Condensate, and spills of up to 50 mL, must run by gravity from the flat floor of a centrifuge's cooled bowl into a tray that the user slides out sideways. Measured down from the floor's upper face, the bowl is 1 mm stainless steel with an 8.1 mm hole, foam with a 13 mm hole surrounds the way down to 19 mm, and the tray's rim passes at 60 mm. Nothing may stand above the floor to hold water back, no water may creep into the foam, and the outlet is wiped with 70% ethanol; 2,000 a year.

Water must enter at floor level and leave just over the tray, so this is a straight tube, 56 mm long. It ends 4 mm above the tray's rim, which lets the tray slide freely.

The bore is 6 mm. Surface tension can hold up a column of about 4 x 0.072 / (9,810 x 0.006) = 0.005 m in it, so a filled tube empties itself.

I saw it from 304 tube, 12 mm across with a 3 mm wall. It resists condensate and ethanol as the bowl does, and can be soldered to it. The top 1 mm is turned down to 8 mm. That neck fills the hole in the 1 mm floor and ends flush with it, while the shoulder below stops against the underside. Solder on this 2 mm wide shoulder closes the way into the foam. The 12 mm body passes the foam's hole with 0.5 mm all round.

CAD program (build123d, mm):

```python
"""Drain."""

from build123d import *

BASE = 44
BOWL_T = 1
BOWL_FLOOR = 120
DRAIN_D = 8
TRAY = (102, 100, 16)


def outline(*corners):
    """A face through corners (u, v) or (u, v, radius)."""
    with BuildSketch() as s:
        Polygon(*[c[:2] for c in corners], align=None)
        for u, v, r in (c for c in corners if len(c) == 3):
            fillet(s.vertices().sort_by_distance((u, v, 0))[0], r)
    return s.sketch


def turned(*corners):
    """A body of revolution about Z from corners (r, z) or (r, z, radius)."""
    with BuildPart() as p:
        with BuildSketch(Plane.XZ):
            add(outline(*corners))
        revolve(axis=Axis.Z)
    return p.part


DRAIN_L = BOWL_FLOOR - BASE - TRAY[2] - 4

r = DRAIN_D / 2

result = turned((r - 1, 0), (r, 0), (r, -BOWL_T), (r + 2, -BOWL_T), (r + 2, -DRAIN_L), (r - 1, -DRAIN_L))
```
